- One pole of a mains connector: grips a flat inlet pin and joins it to a stranded copper conductor of 3.3 mm².
- Sizes run back from the connector's face, and sideways (x) from the pin's axis.
- Pin: 2 mm thick, 5 or 6 mm wide, reaching 15 or 18 mm back. First touch must fall between 6.45 and 8 mm.
- Pocket: 7.4 mm wide and 5.1 mm high about the axis, from 3 mm back. At 16 mm a round groove of radius 2.55 mm, centred at x -3, opens beside it; the step there is the front stop. A rear stop stands at 22.3 mm, from x 0.2 to 3.4.
- The conductor arrives at x -3.5, its insulation ending at 28.5 mm.
- Three contacts together should let go at 15 to 60 N.
- 20 A continuous, pins up to 155 °C.
- Make 300,000 a year.

The part must be a spring, a conductor and a wire joint in one, so I stamp it from a single 0.8 mm strip of hard phosphor bronze and plate it with nickel. Brass would relax sooner on hot pins.

The strip folds to a U of 1.6 mm inside radius, twice its thickness. The fold sits in the groove and bears on the step at 16 mm; the flanges' rear edges, at 22 mm, meet the rear stop. A leaf 4.5 mm wide runs forward from each flange, with a 2 mm radius at its root.

The leaves stand nearly 1.2 mm apart, so the pin spreads each by 0.4 mm. I estimate 17 N a leaf, to be measured: 2 x 17 x 0.3 = 10 N a contact, 31 N for three. Tips flared by 25 degrees meet a blunt pin about 7.1 mm back. A tapered one touches later, so the 8 mm limit needs gauging.

The neck is the narrowest section, 6.6 mm², or 3 A/mm². Behind it, a B crimp closes the copper to 2.7 mm², a squeeze of 18%.

The model, in CadQuery:

```python
"""Contact."""

from math import atan2, cos, radians, sin, sqrt
import cadquery as cq

POCKET_W = 7.4
POCKET_H = 5.1
STRIP_T, BEND_R, FOLD_X = 0.8, 1.6, -3
LEAF_X, LEAF_W, THROAT_Y, LEAF_ROOT, FLARE, FLARE_L = -1, 4.5, 8.3, 13.3, 25, 1.6
THROAT_GAP = 1  # to the corners of the bends; their crowns stand nearly 1.2 apart
BOX_Y, BOX_END, NECK_X = 16, 22, -2
RELIEF_R = LEAF_X - FOLD_X
CRIMP_Y, CRIMP_END, CRIMP_R, CURL_R, CURL_DIP = 23, 27.5, 1.45, 0.35, 0.65  # a B crimp, which squeezes the copper by 18%


def across(y):
    """The workplane across an end at y; its normal points to the face."""
    return cq.Workplane("XZ", origin=(0, y, 0))


def leaf_line():
    """The middle of the upper leaf as y, z: from the box to its root, down to the throat and out to the flared tip."""
    high, low = BEND_R + STRIP_T / 2, (THROAT_GAP + STRIP_T) / 2
    return [(BOX_Y - RELIEF_R, high), (LEAF_ROOT, high), (THROAT_Y, low),
            (THROAT_Y - FLARE_L * cos(radians(FLARE)), low + FLARE_L * sin(radians(FLARE)))]


def leaf_side(offset):
    """The corners of one side of the upper leaf, at an offset from its middle."""
    line = leaf_line()
    slopes = [atan2(a[1] - b[1], a[0] - b[0]) for a, b in zip(line, line[1:])]
    side = []
    for (y, z), a, b in zip(line, slopes[:1] + slopes, slopes + slopes[-1:]):
        reach = offset / cos((a - b) / 2)
        side.append((y - reach * sin((a + b) / 2), z + reach * cos((a + b) / 2)))
    return side


def channel(start, end, edge):
    """The folded strip from start to end, with flanges out to x = edge."""
    outer = BEND_R + STRIP_T
    return (
        across(end)
        .moveTo(edge, outer)
        .lineTo(FOLD_X, outer)
        .threePointArc((FOLD_X - outer, 0), (FOLD_X, -outer))
        .lineTo(edge, -outer)
        .lineTo(edge, -BEND_R)
        .lineTo(FOLD_X, -BEND_R)
        .threePointArc((FOLD_X - BEND_R, 0), (FOLD_X, BEND_R))
        .lineTo(edge, BEND_R)
        .close()
        .extrude(end - start)
    )


def b_crimp():
    """The crimp: both wings curl over, bear on each other and dip into the strands."""
    outer, curl_z, curl_outer = CRIMP_R + STRIP_T, CRIMP_R - CURL_R, CURL_R + STRIP_T
    lip = curl_z - CURL_R
    meet_x = FOLD_X + sqrt(curl_outer**2 - curl_z**2)
    return (
        across(CRIMP_END)
        .moveTo(FOLD_X, outer)
        .threePointArc((FOLD_X - outer, 0), (FOLD_X, -outer))
        .threePointArc((FOLD_X + curl_outer, -curl_z), (meet_x, 0))
        .threePointArc((FOLD_X + curl_outer, curl_z), (FOLD_X, outer))
        .close()
        .moveTo(FOLD_X, CRIMP_R)
        .threePointArc((FOLD_X - CRIMP_R, 0), (FOLD_X, -CRIMP_R))
        .threePointArc((FOLD_X + CURL_R, -curl_z), (FOLD_X, -lip))
        .lineTo(FOLD_X - CURL_DIP, -lip)
        .lineTo(FOLD_X - CURL_DIP, lip)
        .lineTo(FOLD_X, lip)
        .threePointArc((FOLD_X + CURL_R, curl_z), (FOLD_X, CRIMP_R))
        .close()
        .extrude(CRIMP_END - CRIMP_Y)
    )


def make_leaf():
    """The upper spring leaf, with its bends rounded."""
    top, bottom = leaf_side(STRIP_T / 2), leaf_side(-STRIP_T / 2)
    leaf = (
        cq.Workplane("YZ", origin=(LEAF_X, 0, 0))
        .polyline(top + bottom[::-1])
        .close()
        .extrude(LEAF_W)
    )
    for root, throat, radius in ((bottom[1], top[2], BEND_R), (top[1], bottom[2], BEND_R + STRIP_T)):
        middle = LEAF_X + LEAF_W / 2
        leaf = leaf.edges(
            cq.selectors.NearestToPointSelector((middle, *root))
            + cq.selectors.NearestToPointSelector((middle, *throat))
        ).fillet(radius)
    return leaf


def make_contact():
    """Two spring leaves in front, a box that carries them, and a crimp barrel behind."""
    contact = (
        channel(BOX_Y - RELIEF_R, BOX_END, LEAF_X + LEAF_W)
        .union(channel(BOX_END, CRIMP_Y, NECK_X))
        .union(b_crimp())
    )
    # Relief at the leaves' roots, and the leaves
    relief = (
        cq.Workplane("XY")
        .box(POCKET_W, POCKET_W, 2 * POCKET_H)
        .edges("|Z")
        .fillet(RELIEF_R)
        .translate((LEAF_X - POCKET_W / 2, BOX_Y - POCKET_W / 2, 0))
    )
    leaf = make_leaf()
    return contact.cut(relief).union(leaf).union(leaf.mirror("XY"))


result = make_contact()
```
